Four lengthwise members a year are wanted for one rover's electronics box. They run along its four long edges, between two end frames 279 mm apart, and hold the floor, the lid and both side panels.

With positions taken from the rail's mid-length: the floor or lid has M3 clearance holes at ±31 and ±93 mm; the side panel has them at 0, ±62 and ±124. Both rows lie 5 mm in from the inner face of the neighbouring panel. Each end frame has a 3.4 mm hole on the same line, for a screw that reaches 5.5 mm into the rail.

The panels come off for service. A 100 N push on the box's nose must not loosen anything. Inside, keep within 12 mm of each skin, where the wiring starts.

Square bar of 10 x 10 mm puts both rows of screws on its centre line, 5 mm from each skin. It is stock 6061-T6, sawn to 279 mm, then drilled and tapped in a jig; nothing else needs machining.

The M3 threads go right through the bar. Both rows are symmetrical about the middle, so one rail fits all four edges of the box, whichever end goes first. The two rows cross at right angles but are staggered by 31 mm, so no hole meets another.

Each end is tapped M3 and 8 mm deep, which takes the screw's 5.5 mm with room at the bottom. The nearest cross hole, at 124 mm, starts 6 mm beyond that thread.

The model, in CadQuery:

```python
"""Rail."""

import cadquery as cq

BODY_L = 300
END_T = 2.5
BAR = 10
FRAME_T = 8
PANEL_L = BODY_L - 2 * END_T
RAIL_L, RAIL_THREAD = PANEL_L - 2 * FRAME_T, 8
RAIL_SIDE_HOLES = (-124, -62, 0, 62, 124)
RAIL_TOP_HOLES = (-93, -31, 31, 93)


rail = (
    cq.Workplane("XY")
    .box(BAR, RAIL_L, BAR)
    .faces(">Z")
    .workplane(origin=(0, 0, 0))
    .pushPoints([(0, y) for y in RAIL_TOP_HOLES])
    .hole(3)  # M3
    .faces(">X")
    .workplane(origin=(0, 0, 0))
    .pushPoints([(y, 0) for y in RAIL_SIDE_HOLES])
    .hole(3)  # M3
)
for end in ("<Y", ">Y"):
    rail = rail.faces(end).workplane(origin=(0, 0, 0)).hole(3, RAIL_THREAD)  # M3

result = rail
```
